A whole sanding unit must hang from a robot's coupling and come off with hand tools; this part joins the coupling to the force sensor at the unit's top. With the coupling's lower face as datum, its bore is 31.5 mm across and 26 mm deep, with three radial M5 screws 10 mm up at 0°, 90° and 270° whose tips reach 7.5 mm from the axis; at 180° a scanner's bracket, 48 mm from the axis, leaves no room for a fourth. The sensor, 78 mm across with a centring boss 20 mm wide and 3 mm high, hangs at most 15 mm below and is held by four M4 screws from underneath on a 66 mm circle, the first at 60°, that stand out 8 mm; sanding presses with 80 N, up to 65 mm off the axis, and pulls sideways with 64 N, 169 mm below the datum, and 300 are made a year.

Two round seats on one axis call for a turned part, and 6061-T6 is strong enough and light on the wrist. At the radial screws, edge pressing and friction bend the joint with 80 N x 65 mm + 64 N x 179 mm = 16.7 N m.

I answer that with a long spigot, 31.46 mm across and 20 mm high, that fits the coupling's bore closely, and a broad shoulder against its lower face. The radial screws then mainly keep the unit from dropping or turning. They thread into nearly 10 mm of wall, because the centre is bored out to only 12 mm.

Below the shoulder is a disc 80 mm across and 12 mm thick, just wider than the sensor. Its M4 threads go right through, so no screw can bottom before it clamps. A 20 mm recess, 4 mm deep, centres the sensor's boss with room above it.

The model, in FreeCAD:

```python
"""Sensor adapter. The coupling's lower face, the brief's datum, lies at z = -38, and z points up toward the robot."""

import math
import FreeCAD as App
import Part
from FreeCAD import Vector

SLIP = 0.02
LEAD_IN = 0.4
ISO_BORE = 31.5
COUPLING_END = -38
ADAPTER_D = 80
ADAPTER_END = -50
ADAPTER_SPIGOT, ADAPTER_SCREW_IN, ADAPTER_SCREW_ANGLES = 20, 10, (0, 90, 270)  # the scanner stands at 180
ADAPTER_SCREW_M = 5
SENSOR_SCREW_M, SENSOR_SCREW_COUNT, SENSOR_SCREW_R, SENSOR_SCREW_START = 4, 4, 33, 60


def polar(r, angle, z=0.0):
    return Vector(r * math.cos(math.radians(angle)), r * math.sin(math.radians(angle)), z)


def chamfered(section):
    """The corners (r, z) of a section; a third number chamfers that corner."""
    points = []
    for before, here, after in zip(section[-1:] + section[:-1], section, section[1:] + section[:1]):
        corner = Vector(here[0], 0, here[1])
        if len(here) > 2:
            for other in (before, after):
                along = Vector(other[0], 0, other[1]) - corner
                points.append(corner + along * (here[2] / along.Length))
        else:
            points.append(corner)
    return points


def make_sensor_adapter():
    r, pilot_r, top, bore = ADAPTER_D / 2, ISO_BORE / 2 - SLIP, COUPLING_END + ADAPTER_SPIGOT, 6
    section = [(bore, top), (pilot_r, top, 1), (pilot_r, COUPLING_END), (r, COUPLING_END, 1), (r, ADAPTER_END, 0.5), (10, ADAPTER_END, LEAD_IN),
               (10, ADAPTER_END + 4), (bore, ADAPTER_END + 4)]
    points = chamfered(section)
    profile = Part.Face(Part.makePolygon(points + points[:1]))
    adapter = Part.makeSolid(profile.revolve(Vector(0, 0, 0), Vector(0, 0, 1), 360))

    # radial screws, from the bore out through the spigot
    holes = [Part.makeCylinder(ADAPTER_SCREW_M / 2, pilot_r + 1, Vector(0, 0, COUPLING_END + ADAPTER_SCREW_IN), polar(1, a))
             for a in ADAPTER_SCREW_ANGLES]
    # sensor screws, through the flange
    for k in range(SENSOR_SCREW_COUNT):
        angle = SENSOR_SCREW_START + k * 360 / SENSOR_SCREW_COUNT
        holes.append(Part.makeCylinder(SENSOR_SCREW_M / 2, COUPLING_END - ADAPTER_END + 2, polar(SENSOR_SCREW_R, angle, ADAPTER_END - 1)))
    return adapter.cut(holes)


result = make_sensor_adapter()
Part.show(result)
```
